This part passes a robot joint's torque from the gear's cup to the output flange, and strains enough for bonded gauges to read it.

- Datum: the face against the output flange, which touches it between 71 and 90 mm diameter. The gauges go on this side, further in.
- Flange: twelve M5 screws on an 80.5 mm circle from 15°, and two 5 mm pins on it at 0° and 180°.
- Bearing inner ring: 90 mm bore, rear face 3 mm behind the datum, to be nipped by 0.02 mm; touch it only up to 100 mm diameter.
- Gear cup: boss with 26 mm bore and 52 mm outside, 13 mm behind the datum; eight M8 screws on a 40 mm circle from 22.5°.
- A 22 mm tube turns with the part through its middle.
- Fixed walls: 101 mm diameter, and 11.5 mm behind the datum outside the boss.
- Torque ±346 N m peak from the motor, and about ±540 N m when the brake stops the moving arm (4.5 N m at the motor shaft × 120); the bearing takes tilt.
- 800 a year.

The signal must come from torque and return to zero, so the part is one piece of 42CrMo4, bought tempered: turned from bar, with its windows milled.

Four arc windows between 54 and 71 mm diameter leave four spokes, 6 mm wide at the narrowest and 11 mm deep. At 346 N m each carries 346 / (4 × 0.03125) = 2.8 kN, a mean shear of 2770 / 66 = 42 MPa. That is far below yield, yet about 0.05 % of shear strain. A brake stop's 540 N m makes it 4320 / 66 = 65 MPa, still far below yield. The windows' round ends widen the spokes at their roots, where bending is greatest.

The rim has a 90 mm pilot for the bearing ring and a shoulder 2.98 mm behind the datum, which gives the 0.02 mm nip. It takes the M5 threads and the pins.

The hub is 13 mm thick for the M8 threads and ends in a short spigot of 25.97 mm that centres the cup. The bore of 22.6 mm clears the tube.

CAD program (CadQuery, mm):

```python
"""Torque sensor 32. The datum face lies at z = 21, and z runs from it toward the gear cup."""

import math
import cadquery as cq

PLAY = 0.015
LEAD = 0.5
DOWELS = {3: 8, 4: 10, 5: 12}
RACE_Z = 8
NIP = 0.02
SENSOR_PILOT = 3
BOSS_SCREWS = 8

count, rim_screw, pin = 12, 5, 5
sensor_rim, hub_step, hub_r, rim_r, spoke = 8, 2, 27, 35.5, 6
race_in, race_width, race_face = 45, 16, 5
boss_r, boss_bore, boss_screw_r, boss_screw = 26, 13, 20, 8
tube_r = 11

race_end = RACE_Z + race_width
seat_z, sensor_z, cup_z = race_end - NIP, race_end - SENSOR_PILOT, race_end + sensor_rim + hub_step
rim_screw_r = (rim_r + race_in) / 2


def polar(r, angle):
    return r * math.cos(math.radians(angle)), r * math.sin(math.radians(angle))


def torque_sensor_profile():
    bore, rim, back = tube_r + 0.3, race_in + race_face, race_end + sensor_rim
    pilot, top = boss_bore - PLAY, cup_z + 2
    return [
        (bore, sensor_z + LEAD), (bore + LEAD, sensor_z),
        (race_in - LEAD, sensor_z), (race_in, sensor_z + LEAD),
        (race_in, seat_z), (rim, seat_z),
        (rim, back - LEAD), (rim - LEAD, back),
        (boss_r, back), (boss_r, cup_z), (pilot, cup_z),
        (pilot, top - 0.3), (pilot - 0.3, top), (bore, top),
    ]


def sensor_window():
    """One of the four arc slots that leave the spokes: radius, width, and the angle from a spoke to the middle of the slot's end."""
    r, width = (hub_r + rim_r) / 2, rim_r - hub_r
    return r, width, math.degrees(math.asin((spoke + width) / 2 / r))


def sensor_windows():
    r, width, end = sensor_window()
    tip_r = math.hypot(r, width / 2)
    tip = math.degrees(math.atan2(width / 2, r))
    windows = cq.Workplane("XY", origin=(0, 0, sensor_z))
    for angle in range(0, 360, 90):
        first, middle, last = angle + end, angle + 45, angle + 90 - end
        windows = (
            windows.moveTo(*polar(rim_r, first))
            .threePointArc(polar(rim_r, middle), polar(rim_r, last))
            .threePointArc(polar(tip_r, last + tip), polar(hub_r, last))
            .threePointArc(polar(hub_r, middle), polar(hub_r, first))
            .threePointArc(polar(tip_r, first - tip), polar(rim_r, first))
            .close()
        )
    return windows.extrude(SENSOR_PILOT + sensor_rim)


datum = cq.Workplane("XY", origin=(0, 0, sensor_z))

result = (
    cq.Workplane("XZ")
    .polyline(torque_sensor_profile())
    .close()
    .revolve(360, (0, 0, 0), (0, 1, 0))
    .cut(sensor_windows())
    # rim
    .cut(datum.polarArray(rim_screw_r, 180 / count, 360, count).circle(rim_screw / 2).extrude(SENSOR_PILOT + sensor_rim))
    # dowels
    .cut(datum.pushPoints([(rim_screw_r, 0), (-rim_screw_r, 0)]).circle(pin / 2).extrude(DOWELS[pin] / 2 + 1))
    # hub
    .cut(datum.polarArray(boss_screw_r, 180 / BOSS_SCREWS, 360, BOSS_SCREWS).circle(boss_screw / 2).extrude(cup_z - sensor_z))
)
```
